- Limits how far a sliding fence can run forwards on a woodworking machine. The user sets its place along the bar.
- The bar is round, 24.95 mm, free-cutting steel, and passes through a cast-iron post. The collar rides behind the post and meets its rear face, which is left as cast. At the bar's height the post is about 37 mm wide; the middle 32 mm of the face is flat, between rounded corners, and leans forwards by 1.5° towards the top.
- Behind the collar is an end plate. With the fence fully forward, 55 mm remains between post and plate.
- Load along the bar: up to 200 N from a hand, plus a spring of at most 81 N.
- It must go on from the bar's rear end and be reset with a hand tool.
- Dusty indoor air; 3,000 a year.

A plain ring is enough for a push of about 280 N. I turn it from free-cutting steel 11SMnPb30 and blacken it.

The 25 mm bore slides over the bar with 0.05 mm of play. The outside is 35 mm, which leaves an end face 34 mm across inside the chamfer. It overhangs the post's 32 mm flat by 1 mm on each side. As the flat leans by 1.5°, the ring touches at its lower edge first, with a gap of 0.9 mm at the top. The push then acts 17 mm off the bar's axis: 280 N x 17 mm = 4.8 Nm, which bends the bar with only about 3 MPa, so the plain ring still serves. The ring's 5 mm wall gives an M5 set screw about six turns of thread. The screw sits in the middle of the 13 mm length and is reached with a hexagon key.

At 13 mm the ring uses under a quarter of the space between post and plate. Both outer edges are chamfered by 0.5 mm. The set screw's hold against 280 N is to be tested on a blackened bar.

The model, in CadQuery:

```python
"""Stop collar."""

import cadquery as cq

BAR_D = 25
RING_D = 35
RING_L = 13

collar = (
    cq.Workplane("XY")
    .circle(RING_D / 2)
    .extrude(RING_L)
    .edges("%CIRCLE")
    .chamfer(0.5)
    .faces(">Z")
    .workplane()
    .hole(BAR_D)
)
bore = cq.Workplane("YZ", origin=(0, 0, RING_L / 2)).circle(5 / 2).extrude(RING_D)

result = collar.cut(bore)
```
